On each side of the conveyor's hitch, a turning shaft end sticks out of the side plate at hand height. Design a cover that comes off only with a tool.

Datum: that shaft's axis, on the plate's outer face. The shaft is 35 in diameter and stands out 48. Its flange bearing is 161 long and 90 high. Also to be covered are a bolt head 140 behind and 74 below, and two clamp nuts 224 and 422 ahead, 71 and 39 below.

A joint strap, 6 thick and 74 deep, lies on the plate and leaves forward at a 9.2 degree rise. At 473 ahead its middle is 30 below the axis. Another bearing starts 76 above the axis, and the plate ends 147 below it. Both sides of the machine should take the same part. 600 a year.

One box over all of it is simpler than separate caps, and the space between the upper bearing and the plate's lower edge allows it. The cover is a tray 680 long, 200 high and 135 deep in 2 mm S235, laser-cut and folded, painted yellow. Placed from 68 above the axis to 132 below, it clears the upper bearing by 8.

The two short ends carry lips 25 wide, turned outward, with four 6.6 holes for M6 screws into the side plate. The long sides have no lips, since there is no room for them above.

The strap has to leave through the front end, so that end and its lip are notched, 96 wide and 9 deep. This leaves 3 over the strap. The notch lies in the middle of the height, so the same cover, turned about, fits the other side.

The part in build123d (millimetres):

```python
"""Hitch guard, drawn lying on its open side: Z points out of the side plate and -Y ahead.

The origin is the middle of the open side, 133 ahead of the shaft's axis and 32 below it.
"""

from build123d import *

CLEAR = {4: 4.5, 5: 5.5, 6: 6.6, 8: 9, 10: 11, 12: 13.5, 16: 17.5}
GUARD_T = 2
GUARD_LIP = 25
HITCH_GUARD = (200, 680, 135)
HITCH_GUARD_SCREWS = (706, 164)
HITCH_GUARD_NOTCH = (96, 9)  # over the joint strap


def folded(points, t, r=None):
    """Section of a sheet with one face on the line through points and its metal to the left; r is the inner radius."""
    r = r or t
    line = [Vector(*p) for p in points]
    ways = [(b - a).normalized() for a, b in zip(line, line[1:])]
    lefts = [Vector(-w.Y, w.X) for w in ways]
    other = [p + (a + b) * (t / (1 + a.dot(b))) for p, a, b in zip(line, [lefts[0], *lefts], [*lefts, lefts[-1]])]
    with BuildSketch() as section:
        Polygon(*line, *other[::-1], align=None)
        for k in range(1, len(line) - 1):
            turns_left = ways[k - 1].cross(ways[k]).Z > 0
            for corner, radius in ((line[k], r + t * turns_left), (other[k], r + t * (not turns_left))):
                fillet(section.vertices().sort_by_distance(corner)[0], radius)
    return section.sketch


def outline(*points, r=0):
    """A polygon that faces +Z, with corners of radius r."""
    area = sum(a[0] * b[1] - b[0] * a[1] for a, b in zip(points, (*points[1:], points[0])))
    with BuildSketch() as shape:
        Polygon(*(points if area > 0 else points[::-1]), align=None)
        if r:
            fillet(shape.vertices(), r)
    return shape.sketch


def oblong(u0, u1, v0, v1, r=0):
    return outline((u0, v0), (u1, v0), (u1, v1), (u0, v1), r=r)


def holes(points, d, travel=0, angle=0):
    """Round holes, or slots in which a bolt has that travel."""
    with BuildSketch() as pattern:
        with Locations(*points):
            if travel:
                SlotCenterToCenter(travel, d, rotation=angle)
            else:
                Circle(d / 2)
    return pattern.sketch


def side(x):
    """The plane along the cover at x, square to its open side; its sketches are in y and z."""
    return Plane.YZ.offset(x)


def across(y):
    """The plane across the cover at y, square to its open side; its sketches are in x and z, and it faces -Y."""
    return Plane.XZ.offset(-y)


def grid(centre, du, dv):
    return [(centre[0] + u, centre[1] + v) for u in sorted({-du / 2, du / 2}) for v in sorted({-dv / 2, dv / 2})]


def tray(width, length, height, end_lip=0, side_lip=0, t=GUARD_T):
    """A four-sided cover that stands on its open side. Its sides meet edge to edge under the bend reliefs, for a corner weld."""
    relief, seam = 2.5 * t, t + 0.2

    def section(half, lip):
        foot = [(half + lip, t), (half, t)] if lip else [(half, 0)]
        return folded([*foot, (half, height), (-half, height), *[(-u, v) for u, v in foot[::-1]]], t)

    with BuildPart() as cover:
        extrude(side(0) * section(length / 2, end_lip), width / 2 - relief, both=True)
        extrude(across(0) * section(width / 2, side_lip), length / 2 - relief, both=True)
        for plane, place, span, lip in ((across, length, width, end_lip), (side, width, length, side_lip)):
            for sign in (-1, 1):
                extrude(plane(sign * (place - t) / 2) * oblong(seam - span / 2, span / 2 - seam, relief if lip else 0, height - relief), t / 2, both=True)
    return cover.part


front, (wide, deep) = -HITCH_GUARD[1] / 2, HITCH_GUARD_NOTCH
with BuildPart() as guard:
    add(tray(*HITCH_GUARD, end_lip=GUARD_LIP))
    extrude(oblong(-wide / 2, wide / 2, front - GUARD_LIP, front + GUARD_T), deep, mode=Mode.SUBTRACT)
    extrude(holes(grid((0, 0), *HITCH_GUARD_SCREWS[::-1]), CLEAR[6]), GUARD_T, mode=Mode.SUBTRACT)

result = guard.part
```
